Datum: the flat seat of a rubber bumper ring, height 0; all round one vertical axis.

- Lower half of a 5.8 GHz antenna's housing, fixed to the coax stem that carries it.
- Stem: jacket 4.1 mm across, which takes no glue and ends at -9. Above that the bare metal shield is 3.6 mm. The part must slide over the jacket during assembly.
- Bumper ring: 31.9 inside, 34.6 outside, 2.5 high.
- Cap: sits on the bumper, 34.2 mm outside, bore 32.0 mm, and is glued to this part.
- Antenna wires: within 13.4 mm of the axis; the lowest lies at -1.1, out to about 12 mm from the axis.
- Load: people lift the 550 g craft by the antenna, 5.4 N.
- Room below: nothing above -19.
- Sun, rain, crashes. Must let radio waves through.
- 3,000 a year.

Sun and radio waves point to ASA, injection moulded with 1.1 mm walls in dish and spigot.

The stem's jacket takes no glue, so the joint must reach the shield above it. A neck down to -10 has a bore of 4.25 mm at its top, which slides over the jacket. The jacket ends 1 mm inside; above it, 4.2 mm of bore is filled with epoxy round the shield. That gives π × 3.6 × 4.2 = 47 mm², and lifting the craft loads it with only 0.11 MPa.

From the neck a shallow dish, 6 mm deep, opens to 34.2 mm across. It clears the lowest wire by about 0.9 mm. The dish also holds the epoxy as it is run in.

A spigot of 31.9 mm rises 4 mm from the seat: 2.5 mm centres the bumper, and the rest enters the cap for gluing. The bumper stands 0.2 mm proud and takes the knocks.

The mould parts at the seat. Neck, bore and spigot have 1 degree of draft.

The model, in FreeCAD:

```python
"""Antenna base. A dish with a neck for the stem, and a spigot for band and cap; the band's seat lies on z = 0."""

import math
import FreeCAD as App
import Part
from FreeCAD import Vector

STEM_D = 4.1
STEM_GLUE = 0.15  # play of the base on the stem
CAP_D = 34.2
CAP_WALL = 1.1
BASE_DISH, NECK_D, NECK_DROP = 6, 7.5, 10
SPIGOT_D, SPIGOT_H = 31.9, 4
DRAFT = 1


def dome_radius(rim, rise):
    return (rim**2 + rise**2) / (2 * rise)


outer, spigot, lean = CAP_D / 2, SPIGOT_D / 2, math.tan(math.radians(DRAFT))
land = 0.5
ball = dome_radius(outer, BASE_DISH - land)
centre, bore, neck, wall = ball - BASE_DISH, (STEM_D + STEM_GLUE) / 2, NECK_D / 2, spigot - CAP_WALL


def under(r, radius):
    return Vector(r, 0, centre - math.sqrt(radius**2 - r**2))


def line(*points):
    return [Part.LineSegment(a, b).toShape() for a, b in zip(points, points[1:])]


def arc(start, middle, end):
    return [Part.Arc(start, middle, end).toShape()]


def round_foot(corner, before, after, radius):
    """Start, middle and end of the round on a corner between two lines."""
    back, ahead = (before - corner).normalize(), (after - corner).normalize()
    reach = radius / math.tan(back.getAngle(ahead) / 2)
    axis = corner + (back + ahead).normalize() * math.hypot(reach, radius)
    return corner + back * reach, axis + (corner - axis).normalize() * radius, corner + ahead * reach


def round_dish(top, bottom, dish, radius):
    """Start, middle and end of the round from a falling line to the dish.

    A positive radius lies outside the line and the dish, a negative one inside both.
    """
    origin = Vector(0, 0, centre)
    down = (bottom - top).normalize()
    side = Vector(-down.z, 0, down.x)
    offset = top + side * radius - origin
    along = offset.dot(down)
    travel = -along + math.sqrt(along**2 - offset.dot(offset) + (dish + radius) ** 2)
    axis = origin + offset + down * travel
    on_line = axis - side * radius
    on_dish = origin + (axis - origin) * (dish / (dish + radius))
    middle = axis + (on_line + on_dish - axis * 2).normalize() * abs(radius)
    return on_line, middle, on_dish


inner = ball - CAP_WALL
bore_top, bore_foot = under(bore, inner), Vector(bore + 5 * lean, 0, -NECK_DROP)
neck_top, neck_foot = under(neck, ball), Vector(neck - 4 * lean, 0, -NECK_DROP)
rim = Vector(outer, 0, -land)
wall_top, wall_foot = Vector(wall + SPIGOT_H * lean, 0, SPIGOT_H), under(wall, inner)

foot_round = round_foot(neck_foot, bore_foot, neck_top, 1.2)
neck_round = round_dish(neck_top, neck_foot, ball, CAP_WALL / 2)
wall_round = round_dish(wall_top, wall_foot, inner, -CAP_WALL / 2)

section = line(bore_top, bore_foot, foot_round[0])
section += arc(*foot_round)
section += line(foot_round[2], neck_round[0])
section += arc(*neck_round)
section += arc(neck_round[2], under((neck + outer) / 2, ball), rim)
section += line(
    rim,
    Vector(outer, 0, 0),
    Vector(spigot, 0, 0),
    Vector(spigot - (SPIGOT_H - 0.3) * lean, 0, SPIGOT_H - 0.3),
    Vector(spigot - 0.4, 0, SPIGOT_H),
    wall_top,
    wall_round[0],
)
section += arc(*wall_round)
section += arc(wall_round[2], under((wall + bore) / 2, inner), bore_top)

base = Part.Face(Part.Wire(section)).revolve(Vector(0, 0, 0), Vector(0, 0, 1), 360)

result = base
Part.show(result)
```
